Close a servo motor's frame and carry its rear bearing. z = 0 is the frame's end face, on the shaft's axis, rearward positive; "x4" means repeated every quarter turn.

- Frame: 55.93 mm bore, sealed by a 54 x 1 O-ring; M3 threads at (-15.8, 26.8) x4. Resin begins at z = -3.4.
- Bearing: 28 x 8 mm, from z = -0.2; 160 N radial, 124 N rearward, centred within 0.02 mm.
- Its retaining plate: ears to radius 21.9, M2.5 threads at radius 17.3, at 90°, 210°, 330°.
- Shaft: runs on through the bracket to the encoder, with a 15 mm hub turning from z = 7.8 rearward.
- Encoder support: sits on a 41 mm round seat at z = 10; M2 threads at radius 18.3, at 30°, 150°, 270°.
- Cover: gasket face at z = 6.5; M2.5 threads at (16.6, 22.4) x4, those at (16.6, 22.4) and (-16.6, -22.4) with 4.4 mm dowels, 0.5 deep; a 2.6 mm peg at (0, 25), 4.2 deep.

Keep within 62 mm square and clear 8.5 mm screw heads at (±24.75, ±24.75). IP65; 100,000 a year.

Accurate seats in an otherwise rough body suit die-cast A380, with 0.4 mm of stock on the turned faces. Spigot and bearing seat are bored in one chucking, which holds the 0.02 mm.

The spigot is 55.91 mm across and 3 mm long, 0.4 mm short of the resin. Its O-ring groove, 54.4 mm across, squeezes the 1 mm cord by about 0.24 mm. The bearing seat is 28.01 mm and 7.8 mm deep, so the bearing stands 0.2 mm proud for its plate. A lip of 2.2 mm takes the rearward push. A 44 mm recess centres the plate's ears.

Between hub and rim the body is pocketed from both sides, which leaves six ribs 4.6 mm wide. They stand at the angles of the six small screws, so each thread has metal round it, and the bearing's wall stays at least 1.6 mm thick. The cover's threads are blind, which keeps the seal. The 60 mm square has a channel at each corner for the mounting screws.

The part in CadQuery (millimetres):

```python
"""Rear bracket."""

import math
import cadquery as cq

SIDE = 60
FLAT = 19.5  # half the width of a side, between the corner channels
EDGE_R = 1.2
STOCK = 0.4  # on the turned faces of the castings
ROOT_R = 0.6  # inside corners of castings and mouldings
COARSE = {2: 0.4, 2.5: 0.45, 3: 0.5}
CLEARANCE = {2: 2.4, 2.5: 2.9, 3: 3.4}
BOLT_CIRCLE = 70
CHANNEL_R = BOLT_CIRCLE / 2 * math.sqrt(0.5) - FLAT
FRAME_BORE = 55.93  # 0.14 clear of the stator at 200 C, and still tight at 100 C
BODY_SCREW = (-15.8, 26.8)
REAR_BEARING = (12, 28, 8, 17.1, 4.76)
REAR_SEAT_D = 28.01
BEARING_PROUD = 0.2  # the retainer grips the narrowest bearing in the deepest seat
BRACKET_T, BRACKET_DRAFT = 6.5, 2
SPIGOT_D, SPIGOT_H, SPIGOT_BORE_R = FRAME_BORE - 0.02, 3, 25.4
GROOVE_D = 54.4
GROOVE_W = 1.3
GROOVE_AT = -2.1
BOSS_D, BOSS_TOP, LIP_D = 41, 10, 23.5
SEAT_DEPTH = REAR_BEARING[2] - BEARING_PROUD
HUB_WALL_R, RIBS, RIB_T, POCKET_DEPTH = 16.6, 6, 4.6, 4
POCKET_CORNER_R, POCKET_DRAFT = 1.1, 5
RETAINER_EAR_R = 4.6
RETAINER_SCREW_R = 17.3
RETAINER_SCREW_ANGLE = 90
RETAINER_RELIEF = 3
REGISTER_R, REGISTER_H = RETAINER_SCREW_R + RETAINER_EAR_R + 0.1, 1.2  # it centres the retainer by its ears
BOARD_SCREW_R, BOARD_SCREW_ANGLE = 18.3, 30
BOARD_THREAD, BOARD_DRILL = 5.1, 5.9
COVER_SCREW = (16.6, 22.4)
DOWEL_SEAT_D = 4.8
DOWEL_DEPTH = 0.5
COVER_THREAD, COVER_DRILL = 4.8, 5.6
KEY_PEG_AT = (0, 25)
KEY_HOLE_DEPTH = 4.6


def tan(degrees):
    return math.tan(math.radians(degrees))


def polar(radius, degrees):
    return radius * math.cos(math.radians(degrees)), radius * math.sin(math.radians(degrees))


def turned(point, degrees):
    return polar(math.hypot(*point), math.degrees(math.atan2(point[1], point[0])) + degrees)


BODY_SCREWS = [turned(BODY_SCREW, 90 * k) for k in range(4)]
COVER_SCREWS = [turned(COVER_SCREW, 90 * k) for k in range(4)]
COVER_DOWELS = COVER_SCREWS[::2]
RETAINER_SCREWS = [polar(RETAINER_SCREW_R, RETAINER_SCREW_ANGLE + 120 * k) for k in range(3)]
BOARD_SCREWS = [polar(BOARD_SCREW_R, BOARD_SCREW_ANGLE + 120 * k) for k in range(3)]


def revolved(*corners):
    """A half section through the axis, from (radius, z) corners, turned about Z."""
    return cq.Workplane("XZ").polyline(corners).close().revolve(360, (0, 0, 0), (0, 1, 0))


def hung(prism, z):
    """A prism turned over, to reach downward from z."""
    return prism.rotate((0, 0, 0), (1, 0, 0), 180).translate((0, 0, z))


def tapped_hole(size, thread, drill, point=118):
    """What drill and tap take out, from z = 0 downward."""
    core = (size - COARSE[size]) / 2
    return revolved((0, 0), (size / 2, 0), (size / 2, -thread), (core, -thread), (core, -drill), (0, -drill - core * tan(90 - point / 2))).val()


def body_outline():
    """The square with its four corner channels."""
    side = [(SIDE / 2, -FLAT), (SIDE / 2, FLAT), (FLAT, FLAT)]
    corners = [turned(point, 90 * k) for k in range(4) for point in side]
    face = cq.Face.makeFromWires(cq.Workplane("XY").polyline(corners).close().val())
    face = face.fillet2D(CHANNEL_R, [v for v in face.Vertices() if max(abs(v.X), abs(v.Y)) < FLAT + 0.1])
    return face.fillet2D(EDGE_R, [v for v in face.Vertices() if max(abs(v.X), abs(v.Y)) > SIDE / 2 - 0.1])


def cone_wall(bottom_r, top_r, height, start, end, centre=(0, 0)):
    """The conical face between two angles about an upright axis."""
    cone = cq.Solid.makeCone(bottom_r, top_r, height, angleDegrees=end - start)
    return cq.Workplane(obj=cone).rotate((0, 0, 0), (0, 0, 1), start).translate((*centre, 0)).faces("%CONE").val()


def pocket(inner, outer, depth):
    """One of six sectors between the bracket's ribs, with drafted walls and a rounded floor; each rib carries a screw."""
    lean = depth * tan(POCKET_DRAFT)
    inner_c, outer_c = inner + POCKET_CORNER_R, outer - POCKET_CORNER_R
    a, b = (180 / RIBS - math.degrees(math.asin((RIB_T / 2 + POCKET_CORNER_R) / r)) for r in (inner_c, outer_c))
    square = 90 + 180 / RIBS  # the direction square to a rib

    # centre, first and last angle of each rounded corner
    corners = [
        (polar(outer_c, -b), -square, -b),
        (polar(outer_c, b), b, square),
        (polar(inner_c, a), square, 180 + a),
        (polar(inner_c, -a), 180 - a, 360 - square),
    ]

    def outline(z, inset):
        """The ends of the two straight sides, and the face they belong to."""
        arcs = []
        for (x, y), start, end in corners:
            offsets = [polar(POCKET_CORNER_R - inset, angle) for angle in (start, (start + end) / 2, end)]
            arcs.append([(x + dx, y + dy) for dx, dy in offsets])
        p, q, u, v = arcs
        wire = (
            cq.Workplane("XY", origin=(0, 0, z))
            .moveTo(*p[0])
            .threePointArc(p[1], p[2])
            .threePointArc((outer - inset, 0), q[0])
            .threePointArc(q[1], q[2])
            .lineTo(*u[0])
            .threePointArc(u[1], u[2])
            .threePointArc((inner + inset, 0), v[0])
            .threePointArc(v[1], v[2])
            .close()
            .val()
        )
        sides = [[(*point, z) for point in ends] for ends in ((q[2], u[0]), (v[2], p[0]))]
        return sides, cq.Face.makeFromWires(wire)

    mouth_sides, mouth = outline(0, 0)
    floor_sides, floor = outline(depth, lean)
    faces = [
        mouth,
        floor,
        cone_wall(outer, outer - lean, depth, -b, b),
        cone_wall(inner, inner + lean, depth, -a, a),
    ]
    for centre, start, end in corners:
        faces.append(cone_wall(POCKET_CORNER_R, POCKET_CORNER_R - lean, depth, start, end, centre))
    for low, high in zip(mouth_sides, floor_sides):
        points = [cq.Vector(*point) for point in (low[0], low[1], high[1], high[0])]
        faces.append(cq.Face.makeFromWires(cq.Wire.makePolygon(points, close=True)))

    solid = cq.Solid.makeSolid(cq.Shell.makeShell(faces))
    return cq.Workplane(obj=solid).faces(">Z").edges().fillet(ROOT_R)


BRACKET_BOSS = [(BOSS_D / 2 - 0.4, BOSS_TOP), (BOSS_D / 2, BOSS_TOP - 0.4), (BOSS_D / 2, BRACKET_T)]
BRACKET_SPIGOT = [(SPIGOT_D / 2 - 0.3, -SPIGOT_H), (SPIGOT_D / 2, 0.3 - SPIGOT_H), (SPIGOT_D / 2, 0)]
BRACKET_WELL = [(SPIGOT_BORE_R + 0.5, -SPIGOT_H), (SPIGOT_BORE_R + 0.5, -REGISTER_H), (REGISTER_R + 0.4, -REGISTER_H), (REGISTER_R, 0.4 - REGISTER_H), (REGISTER_R, 0)]
BRACKET_SEAT = [(REAR_SEAT_D / 2 + 0.4, 0), (REAR_SEAT_D / 2, 0.6), (REAR_SEAT_D / 2, SEAT_DEPTH), (LIP_D / 2, SEAT_DEPTH), (LIP_D / 2, BOSS_TOP)]

# the plate, with its spigot below and its boss above
plate = cq.Workplane(obj=body_outline().outerWire()).toPending().extrude(BRACKET_T, taper=BRACKET_DRAFT)
bracket = hung(plate, BRACKET_T)
bracket = bracket.union(revolved((0, -SPIGOT_H), *BRACKET_SPIGOT, (SPIGOT_D / 2, BRACKET_T), *reversed(BRACKET_BOSS), (0, BOSS_TOP)))
bracket = bracket.cut(revolved((0, -SPIGOT_H), *BRACKET_WELL, *BRACKET_SEAT, (0, BOSS_TOP)))
bracket = bracket.cut(revolved((GROOVE_D / 2, GROOVE_AT), (SIDE, GROOVE_AT), (SIDE, GROOVE_AT + GROOVE_W), (GROOVE_D / 2, GROOVE_AT + GROOVE_W)))

# the cast pockets start from the unturned faces
ledge, top = -REGISTER_H - STOCK, BOSS_TOP + STOCK
lower = pocket(HUB_WALL_R, SPIGOT_BORE_R - 0.2, POCKET_DEPTH - ledge).translate((0, 0, ledge))
upper = hung(pocket(HUB_WALL_R - 0.6, BOSS_D / 2 - 1.7, top - BRACKET_T), top)
for k in range(RIBS):
    for tool in (lower, upper):
        bracket = bracket.cut(tool.rotate((0, 0, 0), (0, 0, 1), 360 / RIBS * k))

cover_hole = tapped_hole(2.5, COVER_THREAD, COVER_DRILL, 180)
board_hole = tapped_hole(2, BOARD_THREAD, BOARD_DRILL)

bracket = (
    bracket.copyWorkplane(cq.Workplane("XY", origin=(0, 0, BRACKET_T)))
    .pushPoints(BODY_SCREWS)
    .hole(CLEARANCE[3])
    .pushPoints(COVER_SCREWS)
    .cutEach(lambda loc: cover_hole.moved(loc), True)
    .pushPoints(COVER_DOWELS)
    .hole(DOWEL_SEAT_D, DOWEL_DEPTH)
    .pushPoints([KEY_PEG_AT])
    .hole(CLEARANCE[2.5], KEY_HOLE_DEPTH)
)
bracket = (
    bracket.copyWorkplane(cq.Workplane("XY", origin=(0, 0, BOSS_TOP)))
    .pushPoints(RETAINER_SCREWS)  # tapped through, from a relief
    .cboreHole(2.5, CLEARANCE[2.5], RETAINER_RELIEF)
    .pushPoints(BOARD_SCREWS)
    .cutEach(lambda loc: board_hole.moved(loc), True)
)

result = bracket
```
